A roller that carries a heavy turning ring runs on this standing pin. Distances count from the roller's middle plane, along the pin.
- Two 6212 bearings, bore 60 mm, are centred 27 mm to either side. A spacer between them has a grease groove inside, reaching 11 mm each way.
- Two saddles with 60 mm eyes support the pin from 108 to 118 mm on each side.
- An end plate lies on each saddle's outer face, with two holes for M10 screws 40 mm apart. Drawing the plates together must clamp the bearings' inner rings between the frame's sides.
- The front plate has a grease nipple at its centre, used weekly.
- The load is 22 kN, always away from the ring. Drag adds 2.2 kN endwise, 72 mm off axis.
- The pin must draw out to the front while the roller stays in place.
- 240 a year.

Since the pin has to slide out through two bearings and two saddles, it has no collar or groove: it is plain C45 bar, turned and ground to 59.98 mm over its whole length. A taper at each end, 1 mm deep and 2 mm long, finds the next bore.

Each half of the load acts 86 mm from its saddle, so bending gives 11,000 × 86 / 21,200 = 45 MPa. Side thrust adds little. Even tripled at the grease hole, the sum is far below yield.

The pin is flush with the front saddle but ends 3 mm inside the back one. The back plate therefore bears on its saddle and not on the pin, and its screws can squeeze the frame's sides onto the bearing stack. Each end has two M10 threads, 22 mm deep.

Grease enters a 10 mm bore from the front and leaves by a 5 mm cross hole, 8 mm from the middle and inside the spacer's groove.

The part in OpenSCAD (millimetres):

```openscad
// Lower axle.

$fn = 96;

CHANNEL_W = 200;
PLATE_T = 8;
FLANGE_Y = CHANNEL_W / 2;
FACE_Y = FLANGE_Y + PLATE_T;
SEAL_LEAD = 2;
LEAD_IN = 1;
CENTRE_D = 12;
COLLAR_D = 69;
AXLE_SCREW_PITCH = 40;
AXLE_TAP = 22;
GREASE_BORE = 10;
GREASE_PORT = 5;
GREASE_PORT_Y = 8;
SADDLE_T = 10;
KEEPER_Y = FACE_Y + SADDLE_T;
PIN_D = 59.98;
PIN_SHORT = 3;
COARSE_10 = [1.5, 8.5];  // pitch, tap drill
DRILL_POINT = 140;
TAP_RUN_OUT = 3;
eps = 0.01;

function point_length(d, angle = DRILL_POINT) = d / 2 / tan(angle / 2);

// A round body from its [radius, height] outline.
module turned(outline) {
    rotate_extrude() polygon(outline);
}

module blind_hole(d, depth) {
    turned([
        [0, eps], [0, -depth - point_length(d)],
        [d / 2, -depth], [d / 2, eps]
    ]);
}

module tapped_hole(d, depth, coarse) {
    pitch = coarse[0];
    core = coarse[1];
    floor_z = -depth - TAP_RUN_OUT * pitch;
    turned([
        [0, eps], [0, floor_z - point_length(core)],
        [core / 2, floor_z], [core / 2, -depth],
        [d / 2, -depth], [d / 2, eps]
    ]);
}

module centre_hole(d = CENTRE_D) {
    turned([[0, eps], [0, -point_length(d, 60)], [d / 2, 0], [d / 2, eps]]);
}

// The centre and threads in one end of the axle.
module end_holes() {
    centre_hole();
    for (y = [-1, 1] * AXLE_SCREW_PITCH / 2)
        translate([0, y, 0]) tapped_hole(10, AXLE_TAP, COARSE_10);
}

// The centres and threads in an axle's two ends, and the way of the grease from its front.
module axle_holes(front, back, grease_bore) {
    translate([0, 0, front]) end_holes();
    rotate([180, 0, 0]) translate([0, 0, back]) end_holes();

    translate([0, 0, front])
        blind_hole(grease_bore, front - GREASE_PORT_Y + GREASE_PORT);
    translate([0, 0, GREASE_PORT_Y])
        rotate([0, 90, 0]) cylinder(d = GREASE_PORT, h = COLLAR_D);
}

r = PIN_D / 2;
back = KEEPER_Y - PIN_SHORT;

difference() {
    turned([
        [0, -back], [r - LEAD_IN, -back], [r, SEAL_LEAD - back],
        [r, KEEPER_Y - SEAL_LEAD], [r - LEAD_IN, KEEPER_Y], [0, KEEPER_Y]
    ]);
    axle_holes(KEEPER_Y, back, GREASE_BORE);
}
```
